- One half of a robot wrist's bending pivot, and also the housing of a drive shaft that runs through it.
- Datum: the wrist centre, measured outward along the bending axis, in mm.
- Wrist hub: face at 79, bore 84.04, eight M5 threads on a 97 circle.
- The fixed forearm surrounds it from 81 outward with a bore of 120. The support bearing's carrier, 72 in bore, fills that from 95 to 118.
- Outer support bearing: bore 50, 12 wide, starting at 103.
- Shaft: 15 across, up to 3,800 rpm, in two bearings of 32 outside and 9 wide. A bevel gear's mounting shoulder ends at 40; a belt pulley starts at 128.
- A lip seal, 28 outside and 7 wide, must keep the hub's grease from the belt.
- Load: up to 1 kN on the support bearing, 200 N belt pull.
- Bends ±138°. 400 a year.

Everything here shares one axis, so the part is turned from 6061 bar and drilled. Inside and outside seats can then run true to each other, which the bevel gears depend on.

It spans 40 to 118 mm. The shaft's bearings sit at the two ends, pressed into 31.99 mm bores with their middles 69 mm apart. That long base steadies a shaft with a gear overhung at one end and a pulley at the other. Between them the bore is 28 mm and holds the lip seal just behind the inner bearing, so grease stops there.

Outside, an 83.96 mm pilot centres the part in the hub. An 8 mm flange, 110 across, takes eight M5 screws and turns with 5 mm to spare inside the forearm's bore. The support bearing presses on to a 50.01 mm journal against a 56 mm shoulder at 103.

The bearings set these diameters: 1 kN at 22 mm from the flange gives under 2 MPa.

The model, in FreeCAD:

```python
"""Trunnion."""

import math
import FreeCAD as App
import Part
from FreeCAD import Vector

FIT = 0.04  # taken off the pilot's diameter; the hub's bore is as much over 84, so the play is 0.08
RACE_GRIP = 0.01
LEAD_IN = 0.5
PILOT = 3  # usual depth of a pilot; this part's own is 6 deep
CLEARANCE = {3: 3.4, 4: 4.5, 5: 5.5, 6: 6.6, 8: 9, 10: 11, 12: 13.5, 16: 18}


def polar(radius, angle):
    return (radius * math.cos(math.radians(angle)), radius * math.sin(math.radians(angle)))


def ring(count, circle):
    """Evenly spaced spots, half a step off the x axis."""
    return [polar(circle / 2, (k + 0.5) * 360 / count) for k in range(count)]


class Race:
    """A ball bearing or a lip seal."""
    def __init__(self, bore, outside, width):
        self.bore = bore
        self.outside = outside
        self.width = width


WAVE_FROM = 22
FORK_BEARING = Race(50, 72, 12)
CROSS_BEARING = Race(15, 32, 9)
CROSS_SEAL = Race(15, 28, 7)
HUB_HALF = 79
TRUNNION, TRUNNION_PILOT, TRUNNION_THICK, TRUNNION_SPOTS, TRUNNION_NOSE, CARRIER_THICK = 110, 84, 8, ring(8, 97), 44, 20
MITRE_BACK = 37
NEAR_SEAT = -(HUB_HALF - PILOT + WAVE_FROM)


def steps(start, *rows, bore=False):
    """A turned contour through rows of (diameter, z where it ends)."""
    way, points, c = -1 if bore else 1, [], LEAD_IN
    for k, (d, end) in enumerate(rows):
        begin = rows[k - 1][1] if k else start
        first = k == 0 or way * (d - rows[k - 1][0]) > 2 * c
        last = k + 1 == len(rows) or way * (d - rows[k + 1][0]) > 2 * c
        points += [(d - 2 * c * way, begin), (d, begin + c)] if first else [(d, begin)]
        points += [(d, end - c), (d - 2 * c * way, end)] if last else [(d, end)]
    return points


def about_axis(contour):
    """The solid of a contour of (diameter, z), z rising."""
    section = [(0, contour[0][1]), *((d / 2, z) for d, z in contour), (0, contour[-1][1])]
    points = [Vector(r, 0, z) for r, z in section]
    face = Part.Face(Part.makePolygon(points + points[:1]))
    return face.revolve(Vector(0, 0, 0), Vector(0, 0, 1), 360)


TRUNNION_FROM = MITRE_BACK + 3
TRUNNION_TO = -NEAR_SEAT + CARRIER_THICK

outside = about_axis(steps(TRUNNION_FROM, (TRUNNION_NOSE, HUB_HALF - 6), (TRUNNION_PILOT - FIT, HUB_HALF), (TRUNNION, HUB_HALF + TRUNNION_THICK),
                           (FORK_BEARING.bore + 6, TRUNNION_TO - PILOT - FORK_BEARING.width), (FORK_BEARING.bore + RACE_GRIP, TRUNNION_TO)))
bore = about_axis(steps(TRUNNION_FROM, (CROSS_BEARING.outside - RACE_GRIP, TRUNNION_FROM + CROSS_BEARING.width), (CROSS_SEAL.outside, TRUNNION_TO - CROSS_BEARING.width),
                        (CROSS_BEARING.outside - RACE_GRIP, TRUNNION_TO), bore=True))
holes = [Part.makeCylinder(CLEARANCE[5] / 2, TRUNNION_THICK + 1, Vector(x, y, HUB_HALF - 1)) for x, y in TRUNNION_SPOTS]

result = outside.cut(bore).cut(holes)
Part.show(result)
```
